A flowmeter probe slides through a compression fitting and needs a ring, 3,000 a year, that grips and seals its 18 mm stainless steel tube (up to 0.08 mm oversize) at any depth, and lets go when the nut is slackened. Measured from the fitting's top face, the ring's seat is a cone of 20° a side, 22 mm across at the face and 18.5 mm across 4.8 mm below it; the M26 x 1.5 nut presses from a flat floor 6 mm above the face, with an 18.5 mm hole, and leaves 24.3 mm clear inside its thread. With 30 N m on the nut the ring must hold 1,530 N, three times the thrust of 20 bar on the tube, and seal dry air, nitrogen, argon and carbon dioxide at -40 to 100 °C, even over depth marks 0.05 mm deep.

A steel ferrule would bite into the tube and fix one depth for good. PEEK closes on the tube, seals over the shallow marks and springs back. The ring is turned from rod, with cone and bore cut in one chucking so that they run true.

The 18.1 mm bore still slides on the largest tube, 18.08 mm. Closing 0.1 mm of play takes 0.1 / (2 × tan 20°) = 0.14 mm of travel, and the 19 mm nose starts 0.7 mm short of the seat's lower end. The cone widens to 23 mm, past the seat's 22 mm mouth, so no shoulder lands on the fitting before the ring grips.

The nut pushes with about 30 / (0.2 × 0.026) = 5.8 kN. Over the 147 mm² between the 23 mm back and the nut's hole, that is 39 MPa. I estimate 1.6 kN of grip, barely above the 1,530 N asked, so it must be tested.

CAD program (CadQuery, mm):

```python
"""Clamping ring, nose down: z = 0 is its nose, 4.1 mm below the fitting's top face, and z rises toward the nut.

FITTING_Z and NUT_Z are heights above the probe's lower end.
"""

from math import radians, tan
import cadquery as cq

FITTING_Z = 219
NUT_Z = 252
TUBE_D = 18
FITTING_L = 40
CONE_D = 22
CONE_ANGLE = 20
NUT_DEEP = 13
CONE_SLOPE = 2 * tan(radians(CONE_ANGLE))
RING_D, RING_NOSE, RING_PLAY = 23, 19, 0.1
RING_Z = FITTING_Z + FITTING_L - (CONE_D - RING_NOSE) / CONE_SLOPE
RING_L = NUT_Z + NUT_DEEP - RING_Z
RING_OUTSIDE = [(RING_NOSE, 0), (RING_D, (RING_D - RING_NOSE) / CONE_SLOPE), (RING_D, RING_L)]
RING_BORE = TUBE_D + RING_PLAY


def turned(profile):
    """The solid of a closed (diameter, height) profile."""
    return (
        cq.Workplane("XZ")
        .polyline([(d / 2, z) for d, z in profile])
        .close()
        .revolve(360, (0, 0), (0, 1))
    )


result = turned([(RING_BORE, 0), *RING_OUTSIDE, (RING_BORE, RING_L)])
```
